Between a cylinder's hollow rod and the ball joint on top of it, this fitting takes 1,900 N sideways at the ball in an emergency stop, besides 4 kN along the axis. With the rod's end face as datum, the rod is 32 mm across and has an M24 × 1.5 thread 29 mm deep, with a 3 mm relief below it; above, the joint's socket begins at 22 mm with an M18 × 1.5 thread 34 mm deep, a 9 mm thin nut, 24 mm across flats, lies directly under it, and the ball's centre is at 92 mm. The joint is tightened with 100 N m, and the fitting has to be held meanwhile with a spanner. It works indoors, in view, and 180 are needed a year.

The M18 neck decides the steel. It lies 77.5 mm below the ball and is 15.8 mm thick, so 1,900 × 77.5 / 387 mm³ gives 380 MPa if the joint should ever be loose. C45 would yield at about 305 MPa. 42CrMo4, quenched and tempered, stands about 750.

Both threads end in fully round reliefs of 1.5 mm radius, which keep the stress at their roots down. Each is drawn up against a shoulder: the 30 mm collar on the rod's face, and the thin nut on a step 23 mm across and 2 mm high. Tightened, those faces share the bending with the necks.

The collar is 11 mm high and has two flats, 27 mm apart, for the spanner. The plug is 27 mm long, and the stud reaches 25 mm into the socket. Turned from bar, with the flats milled, the piece is zinc plated because it is in view.

CAD program (build123d, mm):

```python
"""Rod end. Its collar is drawn down on the rod, and the ball joint on the jam nut and its seat, so that both necks share their bending with a shoulder."""

from build123d import *

THREAD_LEAD = 1
RELIEF_W = 3
RELIEF_DEPTH = 1.1
RELIEF_R = RELIEF_W / 2  # the reliefs of the rod end's threads are fully round
LEAD_IN = 0.5
END_D, END_H, END_FLATS, END_FLAT_H = 30, 11, 27, 9
END_SEAT_D, END_SEAT_H = 23, 2  # the jam nut bears on this step, in the gap over the collar
ROD_HEAD_M = 24
END_PLUG_L, END_STUD_L = 27, 36
JOINT_M = 18


def half_section(*points):
    """The half section (radius, z) of a turned piece, to be revolved about Z."""
    with BuildSketch(Plane.XZ) as sketch:
        Polygon(*points, align=None)
    return sketch.sketch


def relief_section(m, shoulder, toward):
    """The half section of the round relief of an outside thread, which runs from the shoulder toward +z or -z."""
    with BuildSketch(Plane.XZ) as sketch:
        with Locations((m / 2 - RELIEF_DEPTH + RELIEF_R, shoulder + toward * RELIEF_R)):
            Circle(RELIEF_R)
            Rectangle(RELIEF_W, RELIEF_W, align=(Align.MIN, Align.CENTER))
    return sketch.sketch


plug, stud, R, seat, c = ROD_HEAD_M / 2, JOINT_M / 2, END_D / 2, END_SEAT_D / 2, LEAD_IN
shoulder, tip = END_H + END_SEAT_H, END_H + END_STUD_L
with BuildPart() as end:
    revolve(half_section(
        (0, -END_PLUG_L), (plug - THREAD_LEAD, -END_PLUG_L), (plug, THREAD_LEAD - END_PLUG_L), (plug, 0),  # thread for the rod
        (R - c, 0), (R, c), (R, END_H - c), (R - c, END_H),  # collar
        (seat, END_H), (seat, shoulder),  # seat of the jam nut
        (stud, shoulder), (stud, tip - THREAD_LEAD), (stud - THREAD_LEAD, tip), (0, tip)), Axis.Z)  # thread for the ball joint
    revolve(relief_section(ROD_HEAD_M, 0, -1), Axis.Z, mode=Mode.SUBTRACT)
    revolve(relief_section(JOINT_M, shoulder, 1), Axis.Z, mode=Mode.SUBTRACT)
    with BuildSketch(Plane.XY.offset(END_H)):
        Rectangle(END_D, END_D)
        Rectangle(END_D, END_FLATS, mode=Mode.SUBTRACT)
    extrude(amount=-END_FLAT_H, mode=Mode.SUBTRACT)

result = end.part
```
